The base stands a six-axis arm on the floor and houses the drive of its upright first axis. Datum: floor z = 0, axis x = y = 0, rear +x; mm.
- Floor: four M12 bolts on a 205 square; two Ø8 dowels at (±75, −103).
- Reducer: seat z = 180, flange Ø142, pilot Ø120 reaching 14 below, twelve M5 on Ø132.
- Motor: 80 square at x = 85, z = 11 to 133. It enters from below on a plate spanning x = −37 to 128, y = ±56.
- The turning link above is Ø235 from z = 192. Its seal runs on a sleeve of bore 198, length 10, standing on the base from z = 191.
- Stop pin: Ø12 at x = −88, top of seat z = 202, 33 deep, 13 kN sideways.
- Rear panel: 152 wide, z = 11 to 113, at x = 181; M4 at y = ±70, z = 20 and 95.
- Crash moment 1.9 kNm; dust and splashes; 400 a year.

The base is a hollow drum with a box behind it for the motor, so I sand-cast it in A356 and mill the seats. The drum is Ø235 like the link above, with 6 mm walls.

A 10 mm deck carries the reducer. In a crash its most loaded screw takes 4 × 1,900 / (12 × 0.132) = 4.8 kN. Above the deck a Ø198 spigot rises to z = 202 for the seal's sleeve, and a boss of 13 mm radius runs down inside it to hold the stop pin over its full depth.

The underside is open wide enough for the motor on its plate, with a recessed land round it for a bottom plate. The foot bears only on its four corners: the cross between them is relieved by 2 mm, so an uneven floor can't make it rock on its middle. Round the M12 bolts the foot is 19 mm thick, with flat Ø26 seats, because its top slopes by 2°. The rear wall is 9 mm thick for the panel's threads.

The model, in CadQuery:

```python
"""Base."""

import math
import cadquery as cq

DRAFT = 1  # all housings part at their middle plane
WALL = 6
LEAD_IN = 0.5
MARK_LENGTH, MARK_WIDTH, MARK_DEPTH = 11, 1.5, 0.5  # index marks
BASE_R, BASE_TOP = 117.5, 191
FOOT_HALF, FOOT_CORNER, FOOT_TOP, FOOT_BLEND = 120, 17, 21, 8
FOOT_FALL = 2  # slope of the foot's top, degrees
FOOT_BOLTS, FOOT_HOLE = 205, 13.5  # M12 floor bolts
FOOT_SPOT = (26, 2)  # flat seats for their ISO 7089 washers in the sloping top: diameter, depth
FOOT_PAD, FOOT_RELIEF = 60, 2
BOX_HALF, BOX_REAR, BOX_BOTTOM, BOX_TOP, BOX_BEVEL, BOX_EDGE = 78, 181, 8, 179, 25, 8

J1_FLANGE, J1_PILOT = 142, 120  # diameters of the reducer's flange and pilot
J1_BOLTS = (132, 12, 5)  # circle, count, thread
PITCH = {4: 0.7, 5: 0.8}
J1_SEAL = 200
J1_TRACK = J1_SEAL - 2
DECK_TOP, DECK, SPIGOT_TOP = 180, 10, 202
STOP_R = 88
STOP_PIN = (12, 55, 33)
SUMP = [(0, 0, 100), (119, -40, 14), (119, 40, 14)]  # opening in the base's underside
SUMP_LAND = 5.5
SUMP_LAP = 11
SUMP_RIM = 15
SUMP_SCREWS = [(-105.5, 0), (138.5, 0), *((x, sign * y) for sign in (-1, 1) for x, y in ((-96, 44), (-68.5, 80), (-28.5, 101.5), (16.5, 104), (59.5, 89), (101, 69.5), (137.5, 45.5)))]
FOOT_PINS, FOOT_PIN = [(-75, -103), (75, -103)], 8
PANEL_WINDOW, PANEL_WALL = (63, 27, 104), 9
PANEL_SCREWS = [(y, z) for y in (-70, 70) for z in (20, 95)]
EARTH_STUDS = [(-45, -69), (-45, 69)]
FAR = 500
SLOPE = math.tan(math.radians(DRAFT))


def polar(r, angle):
    return r * math.cos(math.radians(angle)), r * math.sin(math.radians(angle))


def level(z):
    return cq.Workplane("XY", origin=(0, 0, z))


def outline(circles, inset=0, plane="XY", offset=0):
    """Arcs about the circles (x, y, radius), counter-clockwise; straight tangents join them."""
    circles = [(x, y, r - inset) for x, y, r in circles]
    normals = []
    for (xa, ya, ra), (xb, yb, rb) in zip(circles, circles[1:] + circles[:1]):
        length = math.hypot(xb - xa, yb - ya)
        normals.append(math.degrees(math.atan2(yb - ya, xb - xa) - math.acos((ra - rb) / length)))
    arcs = []
    for (x, y, r), first, last in zip(circles, normals[-1:] + normals, normals):
        sweep = (last - first) % 360
        turns = [polar(r, first + sweep * k) for k in (0, 0.5, 1)]
        arcs.append([(x + dx, y + dy) for dx, dy in turns])
    wire = cq.Workplane(plane).workplane(offset=offset).moveTo(*arcs[-1][2])
    for start, middle, end in arcs:
        wire = wire.lineTo(*start).threePointArc(middle, end)
    return wire.close()


def near(a, b):
    return abs(a - b) < 0.02


def foot_outline():
    """Square with round corners; front and back are crowned by the draft."""
    corner = FOOT_HALF - FOOT_CORNER
    crown = corner * (1 + SLOPE)
    return [(x, y, FOOT_CORNER) for x, y in ((corner, -corner), (crown, 0), (corner, corner), (-corner, corner), (-crown, 0), (-corner, -corner))]


def box_face(inset=0, offset=0):
    """The rear box seen from behind, with draft on its top and bottom."""
    y, top, bottom = BOX_HALF - BOX_EDGE, BOX_TOP - BOX_EDGE, BOX_BOTTOM + BOX_EDGE
    bevel, crown = BOX_BEVEL - 0.6 * BOX_EDGE, BOX_HALF * SLOPE
    corners = [(0, bottom - crown), (y, bottom), (y, top - bevel), (y - bevel, top), (0, top + crown), (bevel - y, top), (-y, top - bevel), (-y, bottom)]
    return outline([(*p, BOX_EDGE) for p in corners], inset, "YZ", offset)


def foot_height(x, y):
    """The foot's top falls away from the axis."""
    return FOOT_TOP + (FOOT_BOLTS * math.sqrt(0.5) - math.hypot(x, y)) * math.tan(math.radians(FOOT_FALL))


def base_skin():
    rim, root = 2 * BASE_R, foot_height(BASE_R, 0)
    fall = math.radians(FOOT_FALL)
    blend = FOOT_BLEND * math.tan(math.pi / 4 - fall / 2)  # from the corner to the ends of its fillet

    def beside_box(p):
        return (near(math.hypot(p.x, p.y), BASE_R) and p.x > BOX_HALF and abs(p.y) > 1
                and root + FOOT_BLEND - 1 < p.z < BOX_TOP + 2)

    return (
        cq.Workplane("XZ")
        .moveTo(0, 0)
        .lineTo(rim, 0)
        .lineTo(rim, foot_height(rim, 0))
        .lineTo(BASE_R + blend * math.cos(fall), root - blend * math.sin(fall))
        .tangentArcPoint((BASE_R, root + blend), relative=False)
        .lineTo(BASE_R, BASE_TOP)
        .lineTo(0, BASE_TOP)
        .close()
        .revolve(360, (0, 0), (0, 1))
        .intersect(outline(foot_outline()).extrude(BASE_TOP))
        .union(box_face().extrude(BOX_REAR))
        .edges()
        .filter(lambda e: all(beside_box(e.positionAt(t)) for t in (0, 0.3, 0.5, 1)))
        .fillet(WALL)
        .union(outline(SUMP, -SUMP_RIM).extrude(FOOT_TOP - WALL))
    )


def base_room():
    """The base's hollow as cast, with its openings."""
    inner, under, spigot = BASE_R - WALL, DECK_TOP - DECK, J1_SEAL / 2
    floor = BOX_BOTTOM + WALL
    half, bottom, top = PANEL_WINDOW
    room = (
        cq.Workplane("XZ")
        .polyline([
            (0, floor), (inner, floor), (inner, BASE_TOP - WALL - 1), (spigot, BASE_TOP - WALL - 1), (spigot, under),
            (J1_PILOT / 2 - 2.5, under), (J1_PILOT / 2 - 2.5, DECK_TOP + 2), (spigot - WALL, DECK_TOP + 2),
            (spigot - WALL, SPIGOT_TOP + 8), (0, SPIGOT_TOP + 8),
        ])
        .close()
        .revolve(360, (0, 0), (0, 1))
        .edges("%CIRCLE")
        .filter(lambda e: e.radius() > spigot - WALL - 1 and e.Center().z < BASE_TOP)
        .fillet(3)
    )
    boss = level(under - 3).center(-STOP_R - 7.5, 0).slot2D(15 + 26, 26).extrude(FAR)  # boss of the J1 stop
    rear = (
        box_face(WALL, STOP_R)
        .extrude(BOX_REAR - PANEL_WALL - STOP_R)
        .intersect(level(floor).box(FAR, FAR, under - floor, centered=(True, True, False)))
    )
    window = (
        cq.Workplane("YZ", origin=(BOX_REAR - 15, 0, 0))
        .center(0, (bottom + top) / 2)
        .rect(2 * half, top - bottom)
        .extrude(23)
        .edges("|X")
        .fillet(WALL)
    )
    sump = outline(SUMP, offset=-8).extrude(FOOT_TOP + 8)
    return room.cut(boss).union(rear).union(sump).union(window)


def stepped(d, depth, pilot, pilot_depth, way):
    """A hole with the drill that goes first; way is its direction along the normal."""
    points = [(0, -0.01), (d / 2, -0.01), (d / 2, depth), (pilot / 2, depth), (pilot / 2, pilot_depth), (0, pilot_depth + 0.3 * pilot)]
    return cq.Workplane("XZ").polyline([(r, way * z) for r, z in points]).close().revolve(360, (0, 0), (0, 1)).val()


def tap(places, d, depth, way=-1):
    tool = stepped(d, depth, round(d - PITCH[d], 1), depth + 3 * PITCH[d], way)
    return places.eachpoint(lambda loc: tool.moved(loc), True)


def ream(places, d, depth, way=-1):
    tool = stepped(d, depth, round(d - 0.2, 1), depth + 1, way)
    return places.eachpoint(lambda loc: tool.moved(loc), True)


spigot = (
    level(BASE_TOP)
    .circle(J1_TRACK / 2)
    .extrude(SPIGOT_TOP - BASE_TOP)
    .faces(">Z")
    .edges()
    .chamfer(LEAD_IN)
)
base = base_skin().union(spigot).cut(base_room())

# the foot stands on its four corners
channel = 2 * (FOOT_HALF - FOOT_PAD)
base = (
    base
    .cut(cq.Workplane("XY").box(FAR, channel, 2 * FOOT_RELIEF))
    .cut(cq.Workplane("XY").box(channel, FAR, 2 * FOOT_RELIEF))
    .cut(outline(SUMP, -SUMP_LAP - 0.5).extrude(SUMP_LAND))
)

# deck and reducer pilot
pilot = (
    cq.Workplane("XZ", origin=(0, 0, DECK_TOP))
    .polyline([(0, 0.1), (J1_PILOT / 2 + LEAD_IN + 0.1, 0.1), (J1_PILOT / 2, -LEAD_IN), (J1_PILOT / 2, -DECK - 1), (0, -DECK - 1)])
    .close()
    .revolve(360, (0, 0), (0, 1))
)
base = base.cut(level(DECK_TOP).circle((J1_FLANGE + 3) / 2).extrude(3)).cut(pilot)

# floor bolts and their seats
base = (
    base
    .cut(level(FOOT_TOP - FOOT_SPOT[1]).rarray(FOOT_BOLTS, FOOT_BOLTS, 2, 2).circle(FOOT_SPOT[0] / 2).extrude(4))
    .cut(level(-1).rarray(FOOT_BOLTS, FOOT_BOLTS, 2, 2).circle(FOOT_HOLE / 2).extrude(FOOT_TOP + 3))
)

circle, count, thread = J1_BOLTS
base = (
    base
    .cut(ream(level(0).pushPoints(FOOT_PINS), FOOT_PIN, 10, way=1))  # floor dowels
    .cut(tap(level(SUMP_LAND).pushPoints(SUMP_SCREWS), 4, 9, way=1))  # bottom plate
    .cut(tap(level(DECK_TOP).polarArray(circle / 2, 180 / count, 360, count), thread, DECK + 0.5))  # reducer screws
    .cut(ream(level(SPIGOT_TOP).pushPoints([(-STOP_R, 0)]), STOP_PIN[0], STOP_PIN[2] + 1))  # stop pin
    .cut(tap(level(DECK_TOP + 2).pushPoints(EARTH_STUDS), 4, DECK + 2.5))  # earth studs
    .cut(tap(cq.Workplane("YZ", origin=(BOX_REAR, 0, 0)).pushPoints(PANEL_SCREWS), 4, 8.5))  # rear panel
)

# index mark, a groove down from the seam
mark = cq.Workplane("XY", origin=(0, -BASE_R, BASE_TOP)).box(MARK_WIDTH, 2 * MARK_DEPTH, 2 * MARK_LENGTH)

result = base.cut(mark)
```
